An air cylinder closes a gripper jaw by pulling on an upright that stands on the jaw's aluminium plate. The pull is 4.4 kN, toward the gripper's middle, on an axis 95 mm above the plate; it arrives through a coupler of 32 mm diameter with an M12 thread 20 mm deep, which lies against the upright's inner face, while two gussets, 6 mm thick and 85 mm high, stand against the outer face 30 mm either side of the axis. The jaw opens and closes with every layer over two shifts, and 600 uprights a year are required.

A plain block is enough, so it is sawn from 90 x 20 mm flat bar, 125 mm long, and drilled in a jig. 6061-T6 welds to the plate and is stocked as bar.

Alone, the foot would carry 4.4 kN × 95 mm = 420 N m on 6,000 mm³. That is 70 MPa right beside a seam, at every grip. The gussets take most of it, since they lie on the side that the pull stretches. Only 10 mm of lever remains above them, or about 7 MPa in the bar.

The width of 90 mm gives both gussets a full landing and leaves 54 mm between them for the screw's head and its key.

One 13.5 mm hole at 95 mm height takes an M12 screw from outside. Its play lets the coupler find the cylinder's axis before it is tightened. Above the hole's centre 30 mm of bar remain.

CAD program (build123d, mm):

```python
"""Jaw lug."""

from typing import NamedTuple
from build123d import *

PITCH = {3: 0.5, 4: 0.7, 5: 0.8, 6: 1, 8: 1.25, 10: 1.5, 12: 1.75, 16: 2, 20: 2.5}
TAP_DRILL = {3: 2.5, 4: 3.3, 5: 4.2, 6: 5, 8: 6.8, 10: 8.5, 12: 10.2, 16: 14, 20: 17.5}
CLEAR = {3: 3.4, 4: 4.5, 5: 5.5, 6: 6.6, 8: 9, 10: 11, 12: 13.5, 16: 17.5, 20: 22}
SUNK_HEAD = 2.24  # ISO 10642, times the thread's diameter


def on_y(y, way, at=(0, 0)):
    """The face at y that looks along way x Y, with its origin at (x, z)."""
    return Plane((at[0], y, at[1]), x_dir=(1, 0, 0), z_dir=(0, way, 0))


CENTRE = [(0, 0)]


def turned(profile, at=Plane.XY):
    """The solid of a half section, given as (diameter, height) corners."""
    half = Face(Wire.make_polygon([(d / 2, 0, z) for d, z in profile]))
    return Solid.revolve(half, 360, Axis.Z).transform_shape(at.reverse_transform)


class Holes(NamedTuple):
    """kind: "clear" for a screw of size d, "tap", "ream" or "drill". head: a counterbore (diameter, depth), or "sunk". run: how deep the tap's drill goes on."""
    name: str
    at: Plane
    spots: list
    d: float
    depth: float
    kind: str = "clear"
    head: tuple = None
    through: bool = False
    run: float = 0

    def tools(self):
        d = CLEAR[self.d] if self.kind == "clear" else self.d
        foot = [(0, -self.depth), (d, -self.depth)]
        if self.kind in ("tap", "ream") and not self.through:
            core, floor = self.pilot()
            foot = [(0, -floor), (core, -floor), (core, -self.depth), (d, -self.depth)]
        if self.head == "sunk":
            mouth = [(d, (d - SUNK_HEAD * self.d) / 2), (SUNK_HEAD * self.d, 0)]
        else:
            mouth = [(d, -self.head[1]), (self.head[0], -self.head[1]), (self.head[0], 0)] if self.head else [(d, 0)]
        tool = turned([*foot, *mouth, (0, 0)])
        return [tool.moved(self.at.location * Pos(*spot)) for spot in self.spots]

    def pilot(self):
        """Diameter and depth of the drilling before a blind hole is tapped or reamed."""
        return (TAP_DRILL[self.d], self.run or self.depth + 2 * PITCH[self.d]) if self.kind == "tap" else (self.d - 0.2, self.depth + 1)

    def seats(self, lift=0):
        """Where the heads of its screws bear."""
        sink = self.head[1] if isinstance(self.head, tuple) else 0
        return [self.at.location * Pos(*spot, lift - sink) for spot in self.spots]

    def threads(self):
        ends = [[list(self.at.from_local_coords((*spot, z))) for z in (0, -self.depth)] for spot in self.spots]
        return [{"male": False, "d": self.d, "pitch": PITCH[self.d], "from": a, "to": b} for a, b in ends]


def cuts(*features):
    return [tool for feature in features for tool in feature.tools()]


FRAME_SOLE = -240
GUIDE_HEIGHT = 30
JAW_TOP = FRAME_SOLE - GUIDE_HEIGHT
PISTON_Z = -175
LUG = (90, 20, 125)
LUG_HOLE = Holes("lug screw", on_y(LUG[1], 1, (0, PISTON_Z - JAW_TOP)), CENTRE, 12, LUG[1])

with BuildPart() as lug:
    Box(*LUG, align=(Align.CENTER, Align.MIN, Align.MIN))
    add(cuts(LUG_HOLE), mode=Mode.SUBTRACT)

result = lug.part
```
